- Job: in a tablet tester, carry a small weighing pan above a bought balance and let its height be set.
- Datum: top face of the carrier plate on the balance. The plate is 4 mm thick with an M4 thread right through.
- The balance's casing lies 10 mm below the datum and must not be touched.
- The pan's underside belongs 60 mm above the datum, adjustable by 2 mm up or down. The pan has a central hole 4 mm in diameter and 7.5 mm deep, and must lift off freely.
- Between 42 and 52 mm above the datum the part passes through a fixed 10 mm bore, without contact.
- Load: a 50 g tablet and a 7 g pan. The balance takes 110 g in all, so dead weight counts.
- Dry, dusty indoor air; 60 a year.

The stem only carries grams, so weight and adjustment decide it. I turn it from 6061 aluminium: about 5 g, where steel would be nearly 14 g of the balance's range.

The body is 6 mm in diameter, which leaves 2 mm all round in the 10 mm bore. It is 54 mm long. A 12 mm M4 end screws through the carrier and stops 4 mm above the casing. The body's lower shoulder then stands 6 mm above the plate. A standard 3.2 mm nut fits under it as a lock and leaves 2.8 mm, enough for the downward adjustment.

A 2 mm cross hole, 8 mm above that shoulder, takes a bar for turning the stem. At the top a 3.95 mm spigot, 6.5 mm long, enters the pan with 0.05 mm of play. The pan rests on the shoulder around it and lifts straight off. The spigot's tip is chamfered to find the hole.

The model, in CadQuery:

```python
"""Pan stem, upright; its origin is on the axis at the body's lower shoulder, 6 mm above the carrier plate's top face.

DECK_Z and STEM_Z are heights in the whole tester, where that face lies at 228.
"""

import math
import cadquery as cq

PLATE_T = 10
DECK_Z = 288
DECK_TOP = DECK_Z + PLATE_T
PAN_H = 12
PAN_SEAT = (4, 6.5)
STEM_Z, STEM_THREAD, TOMMY = 234, 12, (2, 8)  # the stem screws up and down to set the pan flush, held by a bar in its cross hole
TRACK_T = 2
TRACK_TOP = DECK_TOP + TRACK_T
PITCH = {2: 0.4, 2.5: 0.45, 3: 0.5, 4: 0.7, 5: 0.8, 6: 1, 8: 1.25}


def stud_end(d, shoulder, length):
    """The half section of a threaded end, from its relief at the shoulder to its chamfered tip; a negative length points down."""
    way, root = math.copysign(1, length), d / 2 - 0.7 * PITCH[d]
    relief, tip = shoulder + way * (1.5 if d < 6 else 2), shoulder + length
    return [(root, shoulder), (root, relief), (d / 2, relief), (d / 2, tip - way * 0.6), (d / 2 - 0.6, tip), (0, tip)]


length, r = TRACK_TOP - PAN_H - STEM_Z, PAN_SEAT[0] / 2 - 0.025
top = length + PAN_SEAT[1]
stem = (
    cq.Workplane("XZ")
    .polyline([*stud_end(4, 0, -STEM_THREAD)[::-1], (3, 0), (3, length), (r, length), (r, top - 0.6), (r - 0.6, top), (0, top)])
    .close()
    .revolve(360, (0, 0), (0, 1))
)
cross_hole = cq.Workplane("YZ", origin=(0, 0, TOMMY[1])).circle(TOMMY[0] / 2).extrude(4, both=True)

result = stem.cut(cross_hole)
```
